A drone's battery is tied down by a strap 20 mm wide and about 1 mm thick, and a rail on each side of the battery anchors it to the chassis. Measured from the middle of the rail on the chassis's top face, the chassis has 2.2 mm holes at 15.5 mm to front and rear, reached only from below; M2 screws through them stand 2.5 mm above the face. The strap crosses the rail at its middle, and when drawn tight it pulls up with 100 N. It must thread by hand and not fray. We need 10,000 rails a year.

The rail is a low bridge, 42.5 x 4.6 x 5.5 mm, milled from 7075-T6. A gap of 23 x 2.8 mm under its middle lets the strap pass beneath. A slot of 20.4 x 1.9 mm down through the bridge lets it come up inside the rail instead.

The slot leaves two bars, each 1.35 mm wide and 2.7 mm deep. If one bar takes the full 100 N, its end moment is 100 x 23 / 12 = 192 N mm. Over the 1.46 mm³ that the bar keeps with its edges rounded and chamfered, that is about 130 MPa, which calls for a strong alloy rather than plastic at this size.

The ends stay solid for blind M2 threads, 3.3 mm deep and 31 mm apart, so no screw shows on top. The ends slope at 45 degrees and the long top edges have 0.4 mm chamfers, which spare the strap and the battery there. The long edges under the bridge and those round the slot, top and bottom, are rounded to 0.3 mm. Left sharp, they would fray the strap, which bends round them at up to 100 N.

The model, in CadQuery:

```python
"""Strap rail."""

import cadquery as cq

M2 = 2
M2_CORE = 1.6
TAP_ROOM = 0.8  # drilled beyond a blind thread
RAIL_L = 42.5
RAIL_W = 4.6
RAIL_SLOT_L, RAIL_SLOT_W, RAIL_RAMP, RAIL_CHAMFER = 20.4, 1.9, 2.8, 0.4
RAIL_H, RAIL_GAP_L, RAIL_GAP_H, RAIL_SCREWS, RAIL_THREAD = 5.5, 23, 2.8, 31, 3.3
RAIL_ROUND = 0.3  # edges that the strap bends round


def tapped(depth):
    """A blind M2 hole that runs up from z = 0."""
    drilled = depth + TAP_ROOM
    return (
        cq.Workplane("XZ")
        .polyline([(0, 0), (M2 / 2, 0), (M2 / 2, depth), (M2_CORE / 2, depth), (M2_CORE / 2, drilled), (0, drilled + 0.3)])
        .close()
        .revolve(360, (0, 0), (0, 1))
    )


slot = cq.Workplane("XY").slot2D(RAIL_SLOT_L, RAIL_SLOT_W, 90).extrude(RAIL_H)
gap = cq.Workplane("XY").box(2 * RAIL_W, RAIL_GAP_L, 2 * RAIL_GAP_H)
side = (
    cq.Workplane("YZ")
    .polyline([
        (RAIL_L / 2 + 1, 0),
        (RAIL_L / 2 + 1, RAIL_H - RAIL_RAMP - 1),
        (RAIL_L / 2 - RAIL_RAMP, RAIL_H),
        (-RAIL_L / 2 + RAIL_RAMP, RAIL_H),
        (-RAIL_L / 2 - 1, RAIL_H - RAIL_RAMP - 1),
        (-RAIL_L / 2 - 1, 0),
    ])
    .close()
    .extrude(RAIL_W, both=True)
)

rail = (
    cq.Workplane("XY")
    .slot2D(RAIL_L, RAIL_W, 90)
    .extrude(RAIL_H)
    .cut(slot)
    .intersect(side)
    .cut(gap)
)
rail = rail.edges("|Y and >Z and (>X or <X)").chamfer(RAIL_CHAMFER)
# under the bridge, and on round the slot's ends: longer than the feet, shorter than the top
rail = rail.edges("|Y").filter(lambda e: 10 < e.Length() < 30).fillet(RAIL_ROUND)
for y in (-RAIL_SCREWS / 2, RAIL_SCREWS / 2):
    rail = rail.cut(tapped(RAIL_THREAD).translate((0, y, 0)))

result = rail
```
